- Two of these stand side by side as a small portal that holds a safety light curtain beside a loading table. The outer one carries the curtain.
- Foot: a steel arm; one M8 screw comes up through it and reaches 20 mm into this part's axis. Datum: the arm's top.
- Head: a flat bar joins both uprights, with one M8 screw each, also reaching 20 mm.
- Curtain: 1.5 kg, 36 mm square. Its top is 723 mm above the datum. Two M5 x 55 screws pass through it sideways, 63 and 663 mm up, leaving 19 mm to enter this part.
- The beam must stay aligned with a partner 1.2 m away.
- Both uprights are to be the same piece. 240 a year.

At 240 pieces of one constant section, an extruded bar sawn to length leaves only threads to cut. The alloy is 6063-T6, anodised after machining.

The section is 30 mm square with an 8 x 8 mm slot in each face. That leaves a solid core 14 mm square, and the core does the fastening: an M8 thread 22 mm deep in each end, and two M5 cross threads through it. The curtain's screws cross the 8 mm slot and then hold in 11 mm of core, so no slot nuts can slip and spoil the alignment.

The length is 725 mm, which brings the head 2 mm above the curtain's top and leaves 62 mm above the upper cross thread, well clear of the end thread. Cutting the cross threads in every piece makes inner and outer uprights interchangeable.

CAD program (CadQuery, mm):

```python
"""Curtain upright. An extrusion with a slot in each face."""

import cadquery as cq

PITCH = {3: 0.5, 4: 0.7, 5: 0.8, 6: 1, 8: 1.25, 10: 1.5, 12: 1.75, 14: 1.5, 16: 2, 22: 1, 25: 1.5}  # M14, M22 and M25 are fine
RIVET_HEAD = 1
TABLE_H = 950
TOP_T = 12
LEG_TOP = TABLE_H - TOP_T - RIVET_HEAD  # the arm's top, where this part's z = 0 lies; it and the curtain's screws are measured from the floor
CURTAIN_SCREWS_Z = (1000, 1600)
UPRIGHT = 30
UPRIGHT_L = 725
UPRIGHT_SLOT = 8


def tap(body, face, m, depth):
    """A blind thread over its deeper core hole."""
    core_d = round(m - PITCH[m], 1) if m != 8 else 6.8
    body = body.faces(face).workplane(origin=(0, 0, 0)).hole(m, depth)
    return body.faces(face).workplane(origin=(0, 0, 0)).hole(core_d, depth + 3 * PITCH[m])


upright = (
    cq.Workplane("XY")
    .rect(UPRIGHT, UPRIGHT)
    .extrude(UPRIGHT_L)
    .cut(
        cq.Workplane("XY")
        .polarArray(UPRIGHT / 2 - UPRIGHT_SLOT / 2, 0, 360, 4)
        .rect(UPRIGHT_SLOT, UPRIGHT_SLOT)
        .extrude(UPRIGHT_L)
    )
)
upright = tap(upright, "<Z", 8, 22)
upright = tap(upright, ">Z", 8, 22)

core = UPRIGHT - 2 * UPRIGHT_SLOT
curtain_screws = (
    cq.Workplane("YZ")
    .pushPoints([(0, z - LEG_TOP) for z in CURTAIN_SCREWS_Z])
    .circle(5 / 2)
    .extrude(core / 2, both=True)
)

result = upright.cut(curtain_screws)
```
